The foot bolts a pneumatic swivel drive to its machine, feeds it with air, and holds the fixed end stops. Datum: shaft axis and housing joint; y runs to the back, depths run down.

- Machine: two M8 bolts parallel to the shaft at x = ±40, y = 34; two G1/8 ports.
- Housing: two shells that meet at the joint, the front one 15 mm high and the rear one 20.5 deep, 99 mm wide, with ears out to x = ±61.5 that reach from 6.2 high to 9.2 deep, and a 42 mm bearing boss on top. Flat side at y = 28, with M5 threads at ±55 (4.6 deep) and ±26 (13 deep), 4 mm dowels at ±47.5 (4.6 deep), and air holes at ±13.5 (9 deep).
- Stops: the turning dogs halt 46 degrees either side of +y. An M8 x 1 screw meets each at a radius of 25.5 mm, 28.5 deep. Its thread starts 12.3 mm from the dog's middle plane, and a lock screw follows it.
- Room there: the inside of a turning drum, radius 38.6 mm, 35.8 deep. The drum's rim, 41 mm in radius outside, turns 21.3 deep.

Each stop takes 510 N steadily and blows of about 1.5 kN. Keep it light. 10,000 a year.

Ports, bolt holes and stops in one piece save joints in the path of the blows. Die-cast aluminium A380 keeps it light, and the volume pays for the die.

The stops become a chevron that hangs from the underside, with one 8.4 mm thick arm behind each screw. Each arm runs out to a radius of 38 mm for width at its root, which has a 2 mm radius behind y = 28.3. A 2.5 mm web braces the arms against the body. I estimate 120 MPa at the root in the worst blow; this needs a fatigue test. In front of y = 28.3 the arms hang free under the housing, and the corner where they leave the body runs for about 24 mm on the side that each blow pulls. With the arms' tops 20.8 mm deep, just clear of the housing, it would be sharp. They lie 21.9 mm deep at this corner, which makes room for a 2 mm radius in it, 0.2 mm clear of the housing's edge. The 120 MPa does not cover this corner, so the fatigue test must.

The body is pocketed from the back to walls of about 2.5 mm round the ports and screw heads. Only milled lands, 0.3 mm proud, touch the housing, so the cast floor cannot rock it. Seats of 8.2 x 1.15 mm in these lands hold an O-ring round each 4 mm air hole. The front lip wraps the housing with 0.8 mm of clearance at its mouth.

CAD program (build123d, mm):

```python
"""Foot. The origin is on the shaft axis at the housing joint, and z runs up, so depths are negative.

JOINT_Z, STOP_Z and BLOCK_BOTTOM are heights above the drive's lower end, 56.5 mm below the joint.
"""

import functools
import math
from build123d import *

SWING = 184
KEY_ANGLE = 270 - SWING / 2  # key and vane at the first end stop; at mid stroke they point away from the foot
JOINT_Z = 56.5
BODY_R = 49.5
BODY_BACK = 28  # the straight side, inside the foot
FRONT_H, FRONT_BAND, FRONT_FLAT_R = 15, 6.6, 34  # height, upright rim, and where the dome starts to fall towards it
REAR_BAND = 9.6
REAR_H = 20.5
EAR_X = 61.5
EAR_DROP = 0.4
DRAFT_OUT = 1.2
DRAFT_PIN = 2
STOCK = 0.5  # on the machined faces of the castings
LEAD_IN, SMALL_LEAD_IN = 0.4, 0.3
PRESS = 0.02  # clearance of the dowels in the foot; they are pressed into the housing
PORT_X = 13.5
PORT_DROP = 9
PASSAGE_D = 4
CORE_FLOOR_R = 0.5
M5_CLEAR = 5.5
M5_HEAD_ROOM = 9.5
DRILL_POINT = 140
OUTER_SCREW_AT, INNER_SCREW_AT = (55, 4.6), (26, 13)  # the foot's screws, in the ears and beside the ports: x, and drop from the joint face
FOOT_SCREW_GRIP = 7
DOWEL_D = 4
DOWEL_HOLE = 5.5
FOOT_DOWEL_AT = (47.5, OUTER_SCREW_AT[1])  # these locate the foot and take the stop blows in shear
FOOT_X, FOOT_FRONT, FOOT_BACK, FOOT_H = 65, 20.5, 43, 16.8
FOOT_END_UP, FOOT_END_DOWN, FOOT_UP_R, FOOT_DOWN_R = 6.2, 10.5, 15, 6  # upright ends, then 45 degree shoulders
SOCKET_GAP, SOCKET_DRAFT = 0.8, 3.5
SOCKET_OPEN = 52  # the lip ends under each ear; the underside is flush with the rear shell
LAND_H, LAND_X, LAND_TOP, LAND_BOTTOM, EAR_LAND_W = 0.3, 31, 1, 19.5, 8  # milled lands in the socket's floor
BOSS_RELIEF_R = 22.2
MOUNT_X, MOUNT_Y, MOUNT_D = 40, 34, 8.5  # for M8 bolts
MOUNT_CORE_D = 6.8
FOOT_WALL, FOOT_DRAFT, FOOT_POCKET_R = 2.5, 2.7, 2
FOOT_CORE_AT, FOOT_CORE_D = (50.5, -14.6), 7
FLARE_W, FLARE_H = 4, 7  # the pocket between the ports widens under them, and cores the stop block's root
PORT_D = 9.728
PORT_CORE = 8.8
PORT_THREAD, PORT_DRILL, PORT_BOSS_R, PORT_CAST_D = 8.5, 10.5, 7.5, 8
PORT_SEAT_D = 8.2
PORT_SEAT_H = 1.15
CAM_SET = 42
DOG_T = 10
STOP_R, STOP_Z = 25.5, 28
FINE_D = 8
FINE_PITCH = 1
FINE_MOUTH = 9.4
FINE_HEAD = 2
FINE_GAP = 0.8
PAD_T = 4.5
BLOCK_INSIDE, BLOCK_T, BLOCK_R, BLOCK_BOTTOM = 18, 8.4, 38, 21.3  # each face runs from inside the fine screw out to the drum
BLOCK_WEB, BLOCK_ROOT_R, BLOCK_CORNER_R = 2.5, 2, 2  # a web over the lock screws braces the block against the foot
BLOCK_DROP = 1.1  # under the housing the arms' tops lie this much below the socket's gap, to make room for the root radius
DRUM_R = 41
BLOCK_FACE = DOG_T / 2 + PAD_T + FINE_HEAD + FINE_GAP  # from the resting dog's middle
STRIKE_ANGLE = KEY_ANGLE - CAM_SET  # where the resting dog stands
UP = (Align.CENTER, Align.CENTER, Align.MIN)


def tan(degrees):
    return math.tan(math.radians(degrees))


def polar(r, degrees):
    return r * math.cos(math.radians(degrees)), r * math.sin(math.radians(degrees))


def both_sides(x, *rest):
    return [(x, *rest), (-x, *rest)]


def turned(*points):
    """A solid of revolution about z from (radius, height) corners."""
    with BuildPart() as solid:
        with BuildSketch(Plane.XZ):
            Polygon(*points, align=None)
        revolve(axis=Axis.Z)
    return solid.part


def drafted(d, z0, z1, draft=DRAFT_PIN):
    """A core pin or boss, d across at z0, that narrows towards z1."""
    return turned((0, z0), (d / 2, z0), (d / 2 - abs(z1 - z0) * tan(draft), z1), (0, z1))


def core_pin(d, z0, z1, draft=DRAFT_PIN):
    """A blind cored hole, rounded at its floor."""
    with BuildPart() as pin:
        add(drafted(d, z0, z1, draft))
        fillet(pin.edges().filter_by(GeomType.CIRCLE).sort_by(SortBy.RADIUS)[0], CORE_FLOOR_R)
    return pin.part


def drilled(d, depth, thread=None, thread_depth=0, point=DRILL_POINT, lead=SMALL_LEAD_IN):
    """A blind hole from z = 0 upward, with a lead-in, and its thread at the major diameter."""
    r = (thread or d) / 2
    mouth = [(r + lead, 0), (r, lead)] if lead else [(r, 0)]
    step = [(r, thread_depth), (d / 2, thread_depth)] if thread else []
    return turned((0, 0), *mouth, *step, (d / 2, depth), (0, depth + d / 2 * tan(90 - point / 2)))


def from_back(x, z, y=BODY_BACK):
    """Places a hole that goes into the straight side."""
    return [Location(at, (90, 0, 0)) for at in both_sides(x, y, z)]


def foot_screw_places(way=1, y=BODY_BACK):
    return [at for x, drop in (OUTER_SCREW_AT, INNER_SCREW_AT) for at in from_back(x, way * drop, y)]


def stop_point(r, along, side=-1):
    """A point r out on the resting dog's middle line, and along the fine screw from there."""
    (x, y), (dx, dy) = polar(r, STRIKE_ANGLE), polar(along, STRIKE_ANGLE - 90)
    return -side * (x + dx), y + dy


def block_face(side):
    """The face of the stop block behind one fine screw's head; its z points into the block."""
    dx, dy = stop_point(0, 1, side)
    return Plane((*stop_point(STOP_R, BLOCK_FACE, side), STOP_Z - JOINT_Z), x_dir=(0, 0, 1), z_dir=(dx, dy, 0))


@functools.cache
def socket():
    """The mouth of the foot, which takes both shells and their ears."""
    floor = BODY_BACK + LAND_H
    with BuildPart() as room:
        with BuildSketch(Plane.XZ.offset(-FOOT_FRONT)):
            add(socket_outline(SOCKET_GAP))
        with BuildSketch(Plane.XZ.offset(-floor)):
            add(socket_outline(SOCKET_GAP - (floor - FOOT_FRONT) * tan(SOCKET_DRAFT)))
        loft(ruled=True)
        fillet(room.faces().sort_by(Axis.Y)[-1].edges().sort_by(Axis.Z)[0], BLOCK_ROOT_R)  # where the stop block's arms leave the body
    return room.part


def socket_outline(gap):
    top, bottom, ear, crease, lip = FRONT_H + gap, -REAR_H - BLOCK_DROP - gap, EAR_X + gap, BODY_R + gap, SOCKET_OPEN + gap
    up, down = FRONT_BAND - EAR_DROP + gap, EAR_DROP - REAR_BAND - gap
    with BuildSketch() as outline:
        with BuildLine():
            for s in (1, -1):
                TangentArc((s * FRONT_FLAT_R, top), (s * (crease + 0.1), up), tangent=(s, 0))
                Polyline((s * (crease + 0.1), up), (s * ear, up), (s * ear, down), (s * lip, down), (s * lip, bottom))
            Line((-FRONT_FLAT_R, top), (FRONT_FLAT_R, top))
            Line((-lip, bottom), (lip, bottom))
        make_face()
    return outline.sketch


def stop_block():
    """The fixed stop, a webbed chevron that hangs from the foot into the drum"""
    lean = (JOINT_Z - REAR_H - STOP_Z) * tan(DRAFT_OUT)
    face, rear = BLOCK_FACE - lean, BLOCK_FACE + BLOCK_T + lean
    half = [stop_point(BLOCK_INSIDE, face), *[stop_point(math.sqrt(BLOCK_R**2 - along**2), along) for along in (face, rear)]]
    notch = stop_point(rear * tan(180 - STRIKE_ANGLE), rear)
    with BuildPart() as arms:
        with BuildSketch(Plane.XY.offset(-REAR_H)) as plan:
            Polygon(*[(-x, y) for x, y in half], *reversed(half), align=None)
            fillet(plan.vertices(), BLOCK_CORNER_R)
        extrude(amount=BLOCK_BOTTOM - JOINT_Z + REAR_H, taper=DRAFT_OUT)
        with BuildSketch(Plane.XY.offset(-REAR_H - BLOCK_WEB)) as vee:
            shift = BLOCK_WEB * tan(DRAFT_OUT)
            with Locations((0, -shift / math.sin(math.radians(STRIKE_ANGLE - 90)))):
                Polygon(notch, stop_point(BLOCK_R, rear, 1), stop_point(BLOCK_R, rear), align=None)
            fillet(vee.vertices().sort_by(Axis.Y)[0], 1.5)
        extrude(amount=-STOP_Z, taper=-DRAFT_OUT, mode=Mode.SUBTRACT)
    with BuildPart() as block:
        add(arms.part)
        with Locations((0, 0, -REAR_H)):
            Cylinder(DRUM_R, FOOT_WALL, align=UP)
        fillet(block.faces().filter_by(Plane.XY).sort_by(Axis.Z)[-2].inner_wires()[0].edges(), BLOCK_ROOT_R)
        split(bisect_by=Plane.XZ.offset(-FOOT_FRONT), keep=Keep.BOTTOM)
    return block.part


def lands():
    """What the rear shell bears on: one land round the ports and their screws, and one in each ear."""
    (screw, drop), dowel = OUTER_SCREW_AT, FOOT_DOWEL_AT[0]
    with BuildSketch(Plane.XZ.offset(-BODY_BACK)) as faces:
        with Locations((0, -LAND_TOP)):
            RectangleRounded(2 * LAND_X, LAND_BOTTOM - LAND_TOP, FOOT_POCKET_R, align=(Align.CENTER, Align.MAX))
        with Locations(both_sides((screw + dowel) / 2, -drop)):
            SlotCenterToCenter(screw - dowel, EAR_LAND_W)
    return faces.sketch


@functools.cache
def foot_casting():
    back = Plane.XZ.offset(-FOOT_BACK)
    deep = FOOT_BACK - BODY_BACK - FOOT_WALL
    roof, floor, column = FOOT_H - FOOT_WALL, FOOT_WALL - REAR_H, MOUNT_D / 2 + FOOT_WALL
    with BuildPart() as casting:
        with BuildSketch(back) as outline:
            up, down = FOOT_X - FOOT_END_UP * tan(2 * DRAFT_OUT), FOOT_X - FOOT_END_DOWN * tan(2 * DRAFT_OUT)
            half = [(down - REAR_H + FOOT_END_DOWN, -REAR_H), (down, -FOOT_END_DOWN), (FOOT_X, 0), (up, FOOT_END_UP),
                    (up - FOOT_H + FOOT_END_UP, FOOT_H)]
            Polygon(*half, *[(-x, z) for x, z in reversed(half)], align=None)
            fillet(outline.vertices().group_by(Axis.Y)[-1], FOOT_UP_R)
            fillet(outline.vertices().group_by(Axis.Y)[0], FOOT_DOWN_R)
        extrude(amount=FOOT_BACK - FOOT_FRONT)
        add(stop_block())
        add(socket(), mode=Mode.SUBTRACT)
        extrude(lands(), LAND_H, dir=(0, 1, 0))
        extrude(lands(), STOCK, dir=(0, -1, 0))
        Cylinder(BOSS_RELIEF_R, FOOT_H, align=UP, mode=Mode.SUBTRACT)  # the lip clears the bearing boss

        with BuildSketch(back) as middle:  # pockets in the port face, round the bosses of ports and screws
            x, z, side = PORT_X - PORT_BOSS_R, PORT_BOSS_R - PORT_DROP, MOUNT_X - column
            half = [(x + FLARE_W, floor), (x, floor + FLARE_H), (x, z), (PORT_X + PORT_BOSS_R / 4, z),
                    (side, M5_HEAD_ROOM / 2 - INNER_SCREW_AT[1] + 1), (side, roof)]
            Polygon(*half, *[(-x, z) for x, z in reversed(half)], align=None)
            fillet(middle.vertices().filter_by_position(Axis.Y, z - 0.1, z + 0.1), PORT_BOSS_R)
            fillet(middle.vertices().filter_by(lambda v: abs(v.X) > side - 0.1 or v.Y < floor + FLARE_H + 0.1), FOOT_POCKET_R)
        extrude(amount=deep, taper=FOOT_DRAFT, mode=Mode.SUBTRACT)
        with BuildSketch(back) as shoulder:
            low = M5_HEAD_ROOM / 2 + FOOT_WALL - OUTER_SCREW_AT[1]
            Polygon((MOUNT_X + column, low), (FOOT_X - 1, low), (FOOT_X - 1 - roof + low, roof - 0.5), (MOUNT_X + column, roof - 0.5), align=None)
            fillet(shoulder.vertices(), FOOT_POCKET_R)
        mirror(extrude(amount=deep, taper=FOOT_DRAFT, mode=Mode.SUBTRACT), Plane.YZ, mode=Mode.SUBTRACT)
        floors = casting.faces().filter_by(Plane.XZ).filter_by_position(Axis.Y, FOOT_BACK - deep - 0.1, FOOT_BACK - deep + 0.1)
        fillet([edge for face in floors for edge in face.edges()], CORE_FLOOR_R)
        with Locations(from_back(*FOOT_CORE_AT, FOOT_BACK)):
            add(core_pin(FOOT_CORE_D, 0, deep, FOOT_DRAFT), mode=Mode.SUBTRACT)

        with Locations(both_sides(MOUNT_X, MOUNT_Y)):
            waist = MOUNT_CORE_D / 2
            add(turned((0, -REAR_H), (waist + REAR_H * tan(DRAFT_PIN), -REAR_H), (waist, 0), (waist + FOOT_H * tan(DRAFT_PIN), FOOT_H), (0, FOOT_H)),
                mode=Mode.SUBTRACT)
        with Locations(from_back(PORT_X, -PORT_DROP, FOOT_BACK)):
            add(core_pin(PORT_CAST_D, 0, PORT_DRILL - STOCK, 1.5 * DRAFT_PIN), mode=Mode.SUBTRACT)
        with Locations(foot_screw_places(-1, FOOT_BACK)):
            add(core_pin(M5_HEAD_ROOM + 1, 0, FOOT_BACK - BODY_BACK - FOOT_SCREW_GRIP, 1.7 * DRAFT_PIN), mode=Mode.SUBTRACT)
    return casting.part


with BuildPart() as foot:
    add(foot_casting())
    extrude(lands(), STOCK, dir=(0, -1, 0), mode=Mode.SUBTRACT)
    with Locations(both_sides(MOUNT_X, MOUNT_Y)):
        Cylinder(MOUNT_D / 2, 2 * REAR_H, mode=Mode.SUBTRACT)
    with Locations(from_back(PORT_X, -PORT_DROP, FOOT_BACK)):
        add(drilled(PORT_CORE, PORT_DRILL, PORT_D, PORT_THREAD), mode=Mode.SUBTRACT)
        Cylinder(PASSAGE_D / 2, FOOT_BACK - BODY_BACK, align=UP, mode=Mode.SUBTRACT)
    with Locations(foot_screw_places(-1, FOOT_BACK)):
        Cylinder(M5_CLEAR / 2, FOOT_BACK - BODY_BACK, align=UP, mode=Mode.SUBTRACT)
    with Locations(from_back(PORT_X, -PORT_DROP)), Locations(Rot(180, 0, 0)):
        Cylinder(PORT_SEAT_D / 2, PORT_SEAT_H, align=UP, mode=Mode.SUBTRACT)
    with Locations(from_back(FOOT_DOWEL_AT[0], -FOOT_DOWEL_AT[1])), Locations(Rot(180, 0, 0)):
        add(drilled(DOWEL_D + PRESS, DOWEL_HOLE, lead=LEAD_IN), mode=Mode.SUBTRACT)
    with Locations([block_face(side).location for side in (-1, 1)]):  # a thread for each fine screw and its lock screw
        mouth, through = (FINE_MOUTH - FINE_D) / 2, BLOCK_T + 2 * FINE_PITCH
        add(turned((0, -mouth), (FINE_MOUTH / 2 + mouth, -mouth), (FINE_D / 2, mouth), (FINE_D / 2, through), (0, through)), mode=Mode.SUBTRACT)

result = foot.part
```
